A benchtop machine that fills 96-well plates has a lifting head. It needs a guard at the front and both sides, so that no finger gets in beside or above it. Datum: middle of the nozzle pattern, z = 0 at the nozzle ends, head raised.
- The head's blocks are 134 mm wide, with the front face at y = -46 and 6 mm corners. Its motor ends at z = 196.
- Two arms carry the guard: outer faces at x = ±67, running back from y = -40, z = 53 to 141. Each has M3 threads at y = -18 and 62, z = 73 and 121.
- A fixed screen stands in front: rear face y = -50, lower edge z = 30.5. The head drops 168 mm, and no gap may open under the screen.
- Room: x = ±71, top z = 206, column face y = 79.
- When single columns are picked, tips stay standing under the left wall, at y within ±36. Their mouths are then 7 mm above the nozzle ends.
- Wiped with 70% ethanol; 150 a year.

The guard is a U of 2 mm aluminium 5052, laser cut, bent at two corners, tumbled and painted. The back stays open for the arms. An inner radius of 6 mm follows the head's corners, with 1 mm of air in front of the blocks and 1 mm to the screen.

Height follows from the stroke. The top edge is at z = 205. After 168 mm of travel it is at 37, still 6.5 mm above the screen's lower edge, so no gap opens there. The lower edge is at z = 3, so the nozzles reach the ware first.

The left wall is cut back to z = 8.5 as far as y = 44. It passes 1.5 mm over the tips that stay in the rack; uncut, it would hit them. The side walls end at y = 76, 3 mm before the column's face.

Eight 3.4 mm holes take M3 screws into the arms, whose outer faces the walls lie flat on. The screws need button heads, 1.65 mm high: only 2 mm is free beside each wall, and a 3 mm cap head would hit.

The model, in CadQuery:

```python
"""Skirt. z = 0 is its lower edge, 3 mm above the nozzle ends; constants that end in _Z are heights above the bench."""

import cadquery as cq

BACK_Y = 256
SHEET = 2
TIP_SEAT = 7
CONE_Z = 320
STRIPPER_T = 5.5
STRIPPER_Z = CONE_Z + TIP_SEAT + 0.5
BLOCK_Z = STRIPPER_Z + STRIPPER_T
BLOCK_H = 40
HEAD_W = 67
HEAD_R = 6
ARM_Z = BLOCK_Z + BLOCK_H
ARM_H = 88
SKIRT_RELIEF = (44, 5.5)  # the left wall is cut back to this y, so high that it passes over the tips that stay in the rack when columns are picked
SKIRT_Z, SKIRT_H, SKIRT_Y, SKIRT_BACK_Y = 323, 202, -49, 76  # so tall that no finger gap opens under the screen

CLEARANCE = {2.9: 3.4, 3: 3.4, 3.5: 3.9, 4: 4.5, 4.8: 5.3, 5: 5.5, 6: 6.6}


def plan(inset, back):
    w, y, r = HEAD_W + SHEET - inset, SKIRT_Y + inset, HEAD_R + SHEET - inset
    return (
        cq.Workplane("XY", origin=(0, y, 0))
        .box(2 * w, back - y, SKIRT_H, centered=(True, False, False))
        .edges("|Z and <Y")
        .fillet(r)
    )


relief = (
    cq.Workplane("XY", origin=(HEAD_R - HEAD_W, SKIRT_RELIEF[0], 0))
    .box(HEAD_W, 2 * HEAD_W, SKIRT_RELIEF[1], centered=False)
    .translate((-HEAD_W, -2 * HEAD_W, 0))
)

screw_holes = (
    cq.Workplane("YZ", origin=(0, 22, ARM_Z + ARM_H / 2 - SKIRT_Z))
    .rarray(80, 48, 2, 2)
    .circle(CLEARANCE[3] / 2)
    .extrude(HEAD_W + 2 * SHEET, both=True)
)

result = (
    plan(0, SKIRT_BACK_Y)
    .cut(plan(SHEET, BACK_Y))
    .cut(relief)
    .cut(screw_holes)
)
```
